Behind the plastic rear wall of a mains-powered instrument, something firm must carry the mains fittings and the fan, and give the earth wire its anchor. We build 4,000 a year.

Seen from outside, from the case's middle at mid-height:

- Snap-in fittings, with barbs set for 2 mm of thickness: inlet 27.5 x 31.5 at x 17.5; selector 11 x 24 at 43.5; switch 12.9 x 19.4 at 63.
- Fan: 50 mm frame with a 48 mm bore at x -35, fixing holes on a 40 mm square.
- M4 earth stud at (-4, 12).
- Case ribs at x -62.5, -7.5, 34.6 and 72.5, with slots 2.2 mm wide at their ends. At 29.5 above and below the middle the slots end, and solid rib 1.7 thick goes on.
- Free space: 31.8 up and down, 85 to either side.

A cord is pushed into the inlet with up to 50 N. No loose hardware should be needed on the outside.

Earthing asks for metal, and the snap-in barbs set it at 2 mm. Galvanised steel needs no paint, which would spoil the earth contact. The part is flat, so laser cutting makes it without tooling.

It measures 144 x 63 mm. Eight notches in the long edges sit over the solid ribs. They are 2 mm wide at the root, which leaves about 0.15 each side to fix the plate sideways, and flare to 3.2 so that it drops in easily.

The cord's push lands between ribs 42 mm apart: 525 N mm. Beside the inlet's window 31.5 mm of plate remain, with 21 mm³ of section, so the steel sees 25 MPa.

Self-clinching studs hold the fan and the earth lug, and leave the outer face clear. They need metal around them. The fan's opening is therefore 45 mm, not the full 48, which puts its edge 5.8 mm from the studs' centres instead of 4.3. Stud holes are cut small and reamed.

The model, in CadQuery:

```python
"""Rear plate. Its outer face is at z = 0."""

import cadquery as cq

VENT_X = -35
INLET_X, SELECTOR_X, ROCKER_X = 17.5, 43.5, 63
PLATE_T = 2
PLATE_X = (-68, 76)
PLATE_H = 31.5
PLATE_SEAT = 29.5
PLATE_RIBS = (-62.5, -7.5, 34.6, 72.5)
PLATE_NOTCH = (2, 3.2)
PLATE_R = 1
INLET_CUT, SELECTOR_CUT, ROCKER_CUT = (27.5, 31.5), (11, 24), (12.9, 19.4)
FAN_HOLES = [(x, z) for x in (-20, 20) for z in (-20, 20)]
FAN_CUT = 45  # leaves the clinch studs their 5.6 to the edge
EARTH = (-4, 12)
PLATE_WINDOWS = [(INLET_X, INLET_CUT), (SELECTOR_X, SELECTOR_CUT), (ROCKER_X, ROCKER_CUT)]
STUD_HOLES = [(EARTH, 4), *[((VENT_X + x, z), 3) for x, z in FAN_HOLES]]


def notch():
    root, mouth = [width / 2 for width in PLATE_NOTCH]
    return [(-mouth, PLATE_H), (-root, PLATE_SEAT), (root, PLATE_SEAT), (mouth, PLATE_H)]


plate = (
    cq.Workplane("XY")
    .moveTo(sum(PLATE_X) / 2, 0)
    .rect(PLATE_X[1] - PLATE_X[0], 2 * PLATE_H)
    .extrude(-PLATE_T)
    .edges("|Z")
    .fillet(PLATE_R)
)

for x in PLATE_RIBS:
    rib_notch = cq.Workplane("XY", origin=(x, 0, 0)).polyline(notch()).close().extrude(-PLATE_T)
    plate = plate.cut(rib_notch).cut(rib_notch.mirror("XZ"))

for x, size in PLATE_WINDOWS:
    plate = plate.cut(cq.Workplane("XY").moveTo(x, 0).rect(*size).extrude(-PLATE_T))

for place, d in [((VENT_X, 0), FAN_CUT), *STUD_HOLES]:
    plate = plate.cut(cq.Workplane("XY").moveTo(*place).circle(d / 2).extrude(-PLATE_T))

result = plate
```
